- One of the outer bars of a two-stage scissor lift in a tote carrier. Four per carrier, 240 a year.
- Datum: axis of the first joint, x along the bar; y 0 is the outer face of the inner bar beside it.
- x 0: a cross shaft with a 14.04 seat, which must turn with the bar.
- x 205 and x 410: 12 mm pins that turn in flanged bushes, 14.04 outside and 12 long; the flange is 1 thick and faces the inner bar.
- Side frame at y 19.3.
- Folded at 7°, the parallel bar of the next stage lies 50 away, centre to centre.
- Worst case, folded and with the load over one end: 0.5 kN across each end, 1 kN back at the middle, and 2 kN along the bar.

The worst place is the middle hole. Bending there is 500 x 0.205 = 103 N m.

I take 12.7 mm 6061 plate and a bar 25 deep with round ends. With the 14 mm hole out, the section modulus is 1,090 mm³, so bending gives 94 MPa. The 2 kN along the bar add 2,000 / 140 = 14. That makes about 108 MPa against a yield of some 275.

Folded, two bars 25 deep with centres 50 apart keep 25 mm between them. The bar starts 1.5 mm from the inner one, so the bush flange has half a millimetre of play, and it ends 5 mm short of the side frame.

All three holes are reamed to 14, for the shaft as for the bushes. Both press in with 0.04, and each hole has a lead-in on both sides. The plate is milled flat with no other features.

The part in CadQuery (millimetres):

```python
"""Outer bar. Its thickness runs along z, which is the brief's y: z = 0 is the face next to the inner bar, at y 1.5."""

import cadquery as cq

BAR = 410
BAR_H = 25
BAR_T = 12.7
SEAT_D = 14
LEAD = 0.5

bar = (
    cq.Workplane("XY")
    .center(BAR / 2, 0)
    .slot2D(BAR + BAR_H, BAR_H)
    .extrude(BAR_T)
)

# Reamed seats through a plate, with a lead-in on both sides.
bar = (
    bar.cut(
        cq.Workplane("XY")
        .pushPoints([(0, 0), (BAR / 2, 0), (BAR, 0)])
        .circle(SEAT_D / 2)
        .extrude(BAR_T)
    )
    .edges(cq.selectors.RadiusNthSelector(0))
    .chamfer(LEAD)
)

result = bar
```
